Between a universal joint and the tilting plate above it, a short shaft must hold the two together and in line, in a student rig built 300 times a year. Measured downward from the plate's underside, a flange hub with a 6 mm bore covers 0 to 12 mm and has an M3 set screw at 8 mm, and the joint's 6 mm socket covers 16 to 22 mm with an M3 set screw at 19 mm, on the same side. The joint's centre lies at 27.5 mm and may see 20 N sideways, and the rig is carried by its plate.

Both set screws come from the same side, so one long flat serves them and lines the joint up with the plate. It lies 2.5 mm from the axis and runs to 1 mm from each end. The round shoulders left there stand 0.48 mm above the flat and stop a slightly loosened screw from sliding off when the rig hangs from its plate. One full turn, 0.5 mm, clears them, so both screws take medium thread lock.

The length is 22 mm, from the plate to the socket's floor, and leaves 4 mm open between hub and joint. Bending is slight: 20 N × 15.5 mm = 310 N mm at the hub's mouth, under 20 MPa.

It is turned from 6 mm 303 stainless bar, which cuts cleanly and resists rust. One cut over the whole length takes it to 5.96 mm for a slip fit in both bores. Chamfers of 0.5 mm lead it in.

The model, in FreeCAD:

```python
"""Stub. Joins the upper yoke to the plate's flange; its flat looks along +x and clocks both."""

import FreeCAD as App
import Part
from FreeCAD import Vector

END_CHAMFER = 0.5
PLAY = 0.04  # of slip and running fits, taken off the shaft or added to the bore
POST_D = 6
FLAT_AT = 2.5
FLAT_FROM = 1
STUB_L = 22

stub = Part.makeCylinder((POST_D - PLAY) / 2, STUB_L)
stub = stub.makeChamfer(END_CHAMFER, [e for e in stub.Edges if isinstance(e.Curve, Part.Circle)])
stub = stub.cut(
    Part.makeBox(POST_D, POST_D, STUB_L - 2 * FLAT_FROM, Vector(FLAT_AT, -POST_D / 2, FLAT_FROM))
)

result = stub
Part.show(result)
```
